This is the front half of the closed drive box in a tracked toy robot; from the output axis (x across, y up, z forward from the seam) it may fill x ±20, y −12 to 116 and z to 12 mm. It holds half of two output gears on y 0 (7.0 mm journals in the side walls, 3.6 mm spigots at x ±3.4), 2 mm gear shafts at y 11.5 and 23 (a gear on each side, from x ±0.7 out to ±12.0 on the lower shaft and ±8.85 on the upper, whose crown rims have their backs at x ±3.0), and two motors on x ±7.7 from y 39.5 up (20 mm round, 15 over flats, 25 long, with a 6 mm nose below), which slide into mesh from above. It also holds a 20 × 35 × 7 mm cell at y 89, takes 2.2 mm screws from behind at (±15, 32) and (±8, 112), props a board at (±12, 95) and (0, 69.3), 8.2 mm behind the seam, and takes brick pins in its sides at z 8, y 0, 80, 100 and 112; tooth forces reach 11 N, and 30,000 are needed a year.

The shell has to hold every gear axis in line and still let the parts be laid in from one side. I put the seam through all the axes and mould the half in ABS with 1.6 mm side walls; slides form the pin holes.

Half bearings for the output gears and shafts flare at the seam, so gears drop in without searching. A rib 1.1 mm thick up the middle takes the thrust of the gears on both sides, and shorter ribs and the side walls stop their outer ends. The roots of these ribs are rounded by 0.5 mm.

Two bulkheads carry the motors. None stands above them, which leaves room to lay each motor in 3.2 mm higher and slide it down; a bulkhead in the other half then keeps it there.

The four screw bosses are 4.6 mm across with 1.7 mm pilot holes. Their ends stand 0.8 mm past the seam and locate the other half, while tongues 2.5 mm high lead it on. Three slim posts carry the board, and two ribs make the cell's pocket.

CAD program (CadQuery, mm):

```python
"""Front shell."""

import math
import cadquery as cq

P = 8
GAP = 0.1  # from a brick's face to its grid plane
THICK = P - 2 * GAP
WIDE = 7.6
DRAFT = 0.5  # on the sides of every brick
HOLE, RECESS, RECESS_DEEP = 4.9, 6.2, 0.8
PIN_SHANK = 4.8
LIP_LONG = 0.7
CHAMFER, RIB = 0.3, 1.2
AXLE_Z = 3 * P
RIB_Z = 14 * P
SHOULDER_Z = 15.5 * P
DECK_Z = 17 * P
BOX_WIDE, BOX_LONG, BOX_BELOW, BOX_CORNER, BOX_EDGE, WALL = 5 * P - 2 * GAP, 16 * P - 2 * GAP, 1.5 * P - GAP, 2.4, 1.0, 1.6
FRONT_DEEP = 1.5 * P - GAP
TOP_WALL = 1.3
ROOM_R, ROOT_R = WALL / 2, 0.5  # where floor, walls and bulkheads meet, and at the roots of the ribs
BOX_TOP, BOX_MID = BOX_LONG - BOX_BELOW, BOX_LONG / 2 - BOX_BELOW
FRONT_PINS = [z - AXLE_Z for z in (AXLE_Z, RIB_Z - P, SHOULDER_Z, DECK_Z)]
MODULE = 0.5
PINION_TEETH = 10
WHEEL_TEETH = 36
CENTRES = MODULE * (PINION_TEETH + WHEEL_TEETH) / 2
STEP_Y, CROWN_Y = CENTRES, 2 * CENTRES
SHAFT = 2
SHAFT_LONG = 36
RUN_PLAY = 0.2
END_PLAY = 0.15
SEAM_RIB, SHAFT_SEAT = 1.1, SHAFT + 0.05
THRUST_X = SEAM_RIB / 2 + END_PLAY  # where the gears' hubs end, beside the rib in the middle of the box
CROWN_BACK = 3.0
CROWN_PAD_Y, CROWN_PAD_PLAY = CROWN_Y + 8.6, 0.1  # the pad that backs both crowns' rims where the pinions press on them
OUTPUT_WHEEL = (9.0, 11.8)
JOURNAL, SPIGOT, SPIGOT_RIB_X = 7.0, 3.6, 3.4
MOTOR_X, MOTOR_Y = 7.7, 39.5
MOTOR_ROUND = 20
MOTOR_FLATS = 15
MOTOR_LONG = 25
MOTOR_NOSE = (6, 1.6)
BULKHEADS = [MOTOR_Y - THRUST_X, MOTOR_Y + MOTOR_LONG / 2]  # they carry the motors
CELL = (20, 35, 7)
CELL_Y = 89
PILOT = 1.7
BOSS = 4.6
BOSS_SPIGOT = 0.8
CASE_SCREWS = [(s * x, y) for x, y in ((15, 32), (8, 112)) for s in (1, -1)]
BOARD_Z = 8.2
PROP, PROPS = 2.8, [(12, 95), (-12, 95), (0, 69.3)]  # posts of the front shell, which carry the board behind the switch and the socket
TONGUE_HIGH, SIDE_TONGUES, END_TONGUE = 2.5, ((1.5 * CENTRES, 5), (90, 10)), (6, 4)  # they lead the lid on; where, and how long


def turned(*points):
    """A solid of revolution about Z from (radius, height) corners."""
    return cq.Workplane("XZ").polyline(points).close().revolve(360, (0, 0, 0), (0, 1, 0))


def spun(part, angle):
    """The part turned about Z."""
    return part.rotate((0, 0, 0), (0, 0, 1), angle)


def post(x, y, wide, long, root, tip):
    """A rib or block that stands from the height root to the height tip, with draft."""
    foot = cq.Plane(origin=(x, y, root), xDir=(1, 0, 0), normal=(0, 0, tip - root))
    return cq.Workplane(foot).rect(wide, long).extrude(abs(tip - root), taper=DRAFT)


def peg(d, root, tip):
    """A round boss or core about Z that is d across at its tip, with draft."""
    return turned((0, root), (d / 2 + abs(tip - root) * math.tan(math.radians(DRAFT)), root), (d / 2, tip), (0, tip))


def boss_hole():
    """A pin hole along Z in a boss whose back takes the place of the lower recess."""
    end, step = THICK / 2, THICK / 2 - RECESS_DEEP
    flare, back = 0.02, 0.01
    return turned(
        (0, -step - back),
        (RECESS / 2 + flare * back / RECESS_DEEP, -step - back),
        (RECESS / 2, -step),
        (HOLE / 2, -step),
        (HOLE / 2, step),
        (RECESS / 2, step),
        (RECESS / 2 + flare, end),
        (0, end),
    )


def box_block(deep):
    """The outside of a shell."""
    plan = cq.Sketch().rect(BOX_WIDE, BOX_LONG).vertices().fillet(BOX_CORNER)
    return cq.Workplane("XY", origin=(0, BOX_MID, 0)).placeSketch(plan).extrude(deep, taper=DRAFT)


def bay(start, end, floor):
    """The room between two bulkheads or end walls, rounded in all its corners."""
    room = post(0, (start + end) / 2, BOX_WIDE - 2 * WALL, end - start, 0, floor)
    return room.edges("not <Z").fillet(ROOM_R)


def seam_rib(x, y, wide, long, floor):
    """A rib that has its size at the seam, where a chamfer leads the gears past it; its root is rounded into the floor."""
    more, margin = 2 * floor * math.tan(math.radians(DRAFT)), 2 * (ROOT_R + GAP)
    dx, dy = (wide + more) / 2 + GAP, (long + more) / 2 + GAP
    root = cq.selectors.BoxSelector((x - dx, y - dy, floor - GAP / 2), (x + dx, y + dy, floor + GAP / 2))
    base = cq.Workplane("XY", origin=(x, y, floor + GAP)).box(wide + more + margin, long + more + margin, 2 * GAP)
    return (
        post(x, y, wide + more, long + more, floor, 0)
        .edges("<Z")
        .chamfer(CHAMFER)
        .union(base)
        .edges(root)
        .fillet(ROOT_R)
    )


def seat(d, long):
    """A half bearing along Y, flared at the seam."""
    outer, inner = d / 2 + CHAMFER, d / 2 - CHAMFER
    return (
        cq.Workplane("XZ")
        .circle(d / 2)
        .extrude(long / 2, both=True)
        .polyline([(-outer, 0), (outer, 0), (inner, 2 * CHAMFER), (-inner, 2 * CHAMFER)])
        .close()
        .extrude(long / 2, both=True)
    )


def tongue(long, floor):
    """A guide inside a wall whose face lies at X = 0; it stands past the seam and slopes back from the wall."""
    return (
        cq.Workplane("XZ")
        .polyline([(WALL / 2, floor), (WALL / 2, 0), (-GAP, 0), (-1.2 * GAP, 1 - TONGUE_HIGH), (-RIB / 2, -TONGUE_HIGH), (-RIB, -TONGUE_HIGH), (-RIB - 1.5 * GAP, floor)])
        .close()
        .extrude(long / 2, both=True)
        .intersect(post(0, 0, P, long, floor, -TONGUE_HIGH))
    )


def motor_room():
    """The room for both motors, flared at the seam."""
    back = cq.Workplane("XZ", origin=(0, BULKHEADS[1] + 2, 0))
    long = (MOTOR_LONG + GAP) / 2 + 2
    radius = MOTOR_ROUND / 2 + GAP
    flat = MOTOR_X + MOTOR_FLATS / 2 + GAP / 2
    rounds = back.moveTo(-MOTOR_X, 0).circle(radius).extrude(long).moveTo(MOTOR_X, 0).circle(radius).extrude(long)
    flats = (
        back.polyline([(-flat - GAP, 0), (flat + GAP, 0), (flat, MOTOR_ROUND / 2 + 1), (-flat, MOTOR_ROUND / 2 + 1)])
        .close()
        .extrude(long)
    )
    flare = back.polyline([(-flat - 1, 0), (flat + 1, 0), (flat - 1, 2), (1 - flat, 2)]).close().extrude(long)
    return rounds.intersect(flats).union(flare)


def shell(deep, pin_rows, bulkheads):
    """What both shells share: walls, pin bosses, the half bearings of the gears and the motors' cradle."""
    floor, side = deep - WALL, BOX_WIDE / 2
    boss_long = THICK - RECESS_DEEP - RIB
    half = box_block(deep).faces(">Z").edges().fillet(BOX_EDGE)
    faces = [WALL - BOX_BELOW, *(y + s * SEAM_RIB / 2 for y in bulkheads for s in (-1, 1)), BOX_TOP - TOP_WALL]
    for start, end in zip(faces[::2], faces[1::2]):
        half = half.cut(bay(start, end, floor))
    foot = WALL - CHAMFER - GAP - BOX_BELOW
    half = half.union(seam_rib(0, (CROWN_PAD_Y + foot) / 2, SEAM_RIB, CROWN_PAD_Y - foot, floor))  # takes the thrust of all gears
    half = half.union(seam_rib(0, CROWN_PAD_Y, 2 * (CROWN_BACK - CROWN_PAD_PLAY), SEAM_RIB, floor))
    for s in (1, -1):
        half = half.union(seam_rib(s * SPIGOT_RIB_X, 0, SEAM_RIB, 10, floor))
        half = half.union(seam_rib(s * (OUTPUT_WHEEL[1] + 2 * GAP + THRUST_X), STEP_Y, SEAM_RIB, 7, floor))
        half = half.union(seam_rib(s * (OUTPUT_WHEEL[0] + SEAM_RIB / 2), CROWN_Y, SEAM_RIB, 7, floor))
        for y in pin_rows:
            half = half.union(post(s * (side - RIB - boss_long / 2), y, boss_long, WIDE, floor, deep - THICK + GAP))
        hole = boss_hole().rotate((0, 0, 0), (0, 1, 0), s * 90)
        for y in pin_rows:
            half = half.cut(hole.translate((s * (side - THICK / 2), y, deep - THICK / 2)))
            half = half.cut(post(s * (side - THICK + RECESS_DEEP / 4), y, RIB, PIN_SHANK, floor - ROOM_R, floor + LIP_LONG))  # room for the pins' lips
        half = half.cut(spun(seat(JOURNAL + RUN_PLAY, 4), 90).translate((s * (side - WALL / 2), 0, 0)))
        half = half.cut(spun(seat(SPIGOT + RUN_PLAY + GAP, 3), 90).translate((s * SPIGOT_RIB_X, 0, 0)))
        half = half.cut(seat(MOTOR_NOSE[0] + GAP, 4).translate((s * MOTOR_X, MOTOR_Y, 0)))
    half = half.cut(motor_room())
    for y in (STEP_Y, CROWN_Y):
        half = half.cut(spun(seat(SHAFT_SEAT, SHAFT_LONG), 90).translate((0, y, 0)))
    return half


def make_front_shell():
    floor = FRONT_DEEP - WALL
    front = shell(FRONT_DEEP, FRONT_PINS, BULKHEADS)
    for s in (1, -1):  # the cell's pocket
        front = front.union(post(s * (CELL[0] / 2 + 1), CELL_Y, RIB, CELL[1] - 4, floor, floor - 5))
    for (x, y), (dx, dy) in zip(CASE_SCREWS, ((1, 0), (-1, 0), (0, 1), (0, 1))):  # each boss is tied to its wall
        front = front.union(post(x + dx * BOSS / 2, y + dy * RIB, BOSS - 1, BOSS - 1, floor, 0))
    for x, y in CASE_SCREWS:
        front = front.union(peg(BOSS, floor, -BOSS_SPIGOT).translate((x, y, 0)))  # its end locates the rear shell
        front = front.cut(peg(PILOT, -BOSS_SPIGOT, floor - 0.5).translate((x, y, 0)))
    for x, y in PROPS:
        front = front.union(peg(PROP, floor, -BOARD_Z).translate((x, y, 0)))
    for s in (1, -1):  # the long tongues also keep the leads out of the seam
        for y, long in SIDE_TONGUES:
            front = front.union(spun(tongue(long, floor), 90 - s * 90).translate((s * (BOX_WIDE / 2 - WALL), y, 0)))
        front = front.union(spun(tongue(END_TONGUE[1], floor), -90).translate((s * END_TONGUE[0], WALL - BOX_BELOW, 0)))
    return front.union(spun(tongue(END_TONGUE[1], floor), 90).translate((0, BOX_TOP - TOP_WALL, 0)))


result = make_front_shell()
```
